Closing the rear of a 6 mm air cylinder, this part holds 0.7 MPa and is also the stop for the returning piston, which arrives with up to 15 N. Measured from a step in the body, the hole behind is 7.0 mm across and the cylinder ahead 6.0 mm, with a mouth that tapers from 6.6 mm over the first 0.82 mm to lead in the O-ring; a 7 × 0.4 mm retaining ring sits in a 0.5 mm groove that begins 0.6 mm behind the step, and the piston must stop 2.98 mm ahead of it. A 0.8 mm air hole enters from the side, centred 2.3 mm ahead of the step, and has to feed the piston's face even when the piston is home. A 4.6 × 0.8 O-ring seals it; 10,000 a year.

The air pushes it back with 28.3 mm² × 0.7 MPa = 19.8 N, which is little, so 6061-T6 is enough. It is turned from bar and anodised.

A 6.9 mm flange, 0.65 mm thick, fits between the step and the retaining ring with about 0.05 mm of float. The spigot is 5.94 mm, with an O-ring groove down to 4.74 mm. That leaves the 0.8 mm cord 0.63 mm, about 20 % of squeeze.

The spigot ends 2.4 mm ahead of the step, so it covers part of the air hole and leaves about a third of it open. From there a 2.5 mm boss stands 0.63 mm further. In use the air and the piston push the flange back 0.05 mm onto the ring, and the boss then stops the piston at 2.4 + 0.63 − 0.05 = 2.98 mm. A 0.58 mm boss would do so only with the flange on the step; in use it would stop the piston at 2.93 mm, 0.05 mm too far back. The air spreads round the boss and acts on 23.4 mm² of the piston from the start. A full flat face would have shut it off.

CAD program (CadQuery, mm):

```python
"""Cap. Z runs ahead from the flange's rear face, so the body's step is at CAP_FLANGE_T.

PILOT_DEPTH, HOLDER_Z, CAP_Z and PISTON_Z are measured from the body's rear face, 2.6 mm behind the step.
"""

import math
import cadquery as cq

BORE = 6.0
PILOT_DEPTH = 2.6
PLUG_PLAY = 0.06
PISTON_REAR_LAND = 1.0
PISTON_FRONT_LAND = 0.6
PISTON_GROOVE_W = 1.2
PISTON_LEN = PISTON_REAR_LAND + PISTON_GROOVE_W + PISTON_FRONT_LAND
BUMPER_T = 0.8
GASKET_GROOVE_W = 1.1
GASKET_GLAND = 0.63
HOLDER_Z = 11.3
CAP_LEN, CAP_FLANGE_D, CAP_FLANGE_T, CAP_GROOVE_Z, CAP_CHAMFER = 3.05, 6.9, 0.65, 1.4, 0.25
CAP_BOSS_D = 2.5  # stops the returning piston, and leaves the rest of its face to the air that drives it out again
CAP_Z = PILOT_DEPTH - CAP_FLANGE_T
CAP_FLOAT = 0.05  # the air and the piston push the cap this far back from the step, onto the retaining ring; the boss makes up for it
BREAK = 0.1
GAP_CLOSED = 8.0
TRAVEL = 2.0
POST = 4.0
POST_X = (GAP_CLOSED + POST) / 2
STOPPER_T = 0.5
STOPPER_GAP = 0.4  # like the other sizes from GAP_CLOSED to TIP_REACH, used here only to work out the piston's stroke
FOOT_LEN = POST_X + POST / 2 - STOPPER_T - STOPPER_GAP / 2
FOOT_OUT, FOOT_IN = POST / 2, POST / 2 - FOOT_LEN
SHAFT_X = 5.6
TIP_REACH = 5.4
TIP_X = POST_X + (FOOT_OUT + FOOT_IN) / 2
LEAN_CLOSED, LEAN_OPEN = (math.asin((SHAFT_X - x) / TIP_REACH) for x in (TIP_X, TIP_X + TRAVEL))
STROKE = SHAFT_X * (math.tan(LEAN_CLOSED) - math.tan(LEAN_OPEN))
PISTON_Z = HOLDER_Z - BUMPER_T - STROKE - PISTON_LEN


def turned(profile):
    """A solid of revolution about Z from (diameter, z) corners."""
    return (
        cq.Workplane("XZ")
        .polyline([(d / 2, z) for d, z in profile])
        .close()
        .revolve(360, (0, 0), (0, 1))
    )


spigot, floor, groove_end, stop = BORE - PLUG_PLAY, BORE - 2 * GASKET_GLAND, CAP_GROOVE_Z + GASKET_GROOVE_W, PISTON_Z - CAP_Z + CAP_FLOAT

result = turned([
    (0, 0), (CAP_FLANGE_D - 2 * BREAK, 0), (CAP_FLANGE_D, BREAK), (CAP_FLANGE_D, CAP_FLANGE_T), (spigot, CAP_FLANGE_T),
    (spigot, CAP_GROOVE_Z), (floor, CAP_GROOVE_Z), (floor, groove_end), (spigot, groove_end),
    (spigot, CAP_LEN - CAP_CHAMFER), (spigot - 2 * CAP_CHAMFER, CAP_LEN), (CAP_BOSS_D, CAP_LEN), (CAP_BOSS_D, stop), (0, stop)])
```
